The waist of a heavy robot is driven from a motor at one side, so that cables can rise through the middle. This ring gear passes the drive from the motor's pinion to a hollow reducer input.

Heights are from the input's end face, where the gear sits.
- Input: spigot of 119.95 mm diameter, 6 high; eight M6 threads on a 135 circle.
- Pinion: module 3, 20 teeth, 20° pressure angle, at 156 mm centres; its teeth run from 2 below the face to 26 above.
- A cast wall surrounds the gear at 268 mm diameter.
- Torque on the gear: 100 N m rated, 250 N m peak, both ways, at up to 660 rpm.
- It runs in grease at 0 to 45 °C.

Yearly need: 3,000.

The 156 mm centres and the 20-tooth pinion fix 84 teeth of module 3. The tip diameter of 258 leaves 5 mm to the wall.

At 250 N m the tooth force is 250 / 0.126 = 1,980 N. A face 24 mm wide then bears about 1,980 / (24 × 3 × 0.44) = 63 MPa at the root. The pinion overlaps it by 2 mm at each side, so small errors in height cost no contact. The teeth reverse constantly, so the gear is 16MnCr5: turned from a rolled ring, hobbed with stock on the flanks and case-hardened. Hardening can warp such a ring by a tenth of a millimetre, and the mesh has only 0.12 mm of backlash, so the flanks are ground afterwards. The 120 mm bore is ground too, to centre the teeth on the spigot.

Only the rim needs the full width. The middle is recessed to 214 mm diameter, leaving a 12 mm web. That saves 2.3 kg and sinks the screw heads. The rim under the teeth is still 15 mm thick, five modules. Each of the eight screws has to transmit only 250 / 0.0675 / 8 = 460 N by friction.

CAD program (CadQuery, mm):

```python
"""Centre gear of the waist, J1.

Levels run along z; the input's end face, from which the brief counts heights, is at 296. The teeth have their finished, ground size.
"""

import math
import cadquery as cq

CLEARANCE = {6: 6.6}
LEAD_IN = 0.5
DEDENDUM = 1.25
ADDENDUM = 1.05
PRESSURE_ANGLE, BACKLASH = 20, 0.02  # degrees; share of the module, off each tooth of a pair

MODULE, COUNT = 3, 84
START, FLOOR, END = 296, 308, 320
OUTSIDE, BORE, RECESS = 258, 120, 214
HOLE_CIRCLE, HOLE_COUNT = 135, 8


def polar(r, angle):
    return r * math.cos(math.radians(angle)), r * math.sin(math.radians(angle))


def half_tooth(module, count, r, thinner):
    """Half the angle, in degrees, of an involute tooth at radius r."""
    angle, pitch = math.radians(PRESSURE_ANGLE), module * count / 2
    roll = math.acos(min(pitch * math.cos(angle) / r, 1))
    return math.degrees((math.pi / 2 - thinner) * module / (2 * pitch) + math.tan(angle) - angle - math.tan(roll) + roll)


def gear_outline(workplane, module, count, thinner):
    """Involute teeth, one of them on +x."""
    pitch = module * count / 2
    root, tip = pitch - DEDENDUM * module, pitch + ADDENDUM * module

    def flank(r, side, a):
        return polar(r, a + side * half_tooth(module, count, r, thinner))

    outline = workplane.moveTo(*flank(root, -1, 0))
    for k in range(count):
        a = 360 * k / count
        outline = (
            outline.threePointArc(flank(pitch, -1, a), flank(tip, -1, a))
            .lineTo(*flank(tip, 1, a))
            .threePointArc(flank(pitch, 1, a), flank(root, 1, a))
            .lineTo(*flank(root, -1, a + 360 / count))
        )
    return outline.close()


# Turned blank, with its square outer corners broken
blank = (
    cq.Workplane("XY", origin=(0, 0, START))
    .circle(OUTSIDE / 2)
    .extrude(END - START)
    .faces(">Z")
    .workplane()
    .cboreHole(BORE, RECESS, END - FLOOR)
    .edges("%CIRCLE")
    .filter(lambda e: e.radius() < BORE / 2 + 1 or abs(e.Center().z - FLOOR) > 1)
    .chamfer(LEAD_IN)
)

# Screw holes through the web
blank = (
    blank.faces("<Z")
    .workplane()
    .polarArray(HOLE_CIRCLE / 2, 0, 360, HOLE_COUNT)
    .hole(CLEARANCE[6])
)

teeth = gear_outline(cq.Workplane("XY", origin=(0, 0, START)), MODULE, COUNT, BACKLASH).extrude(END - START)

result = blank.intersect(teeth)
```
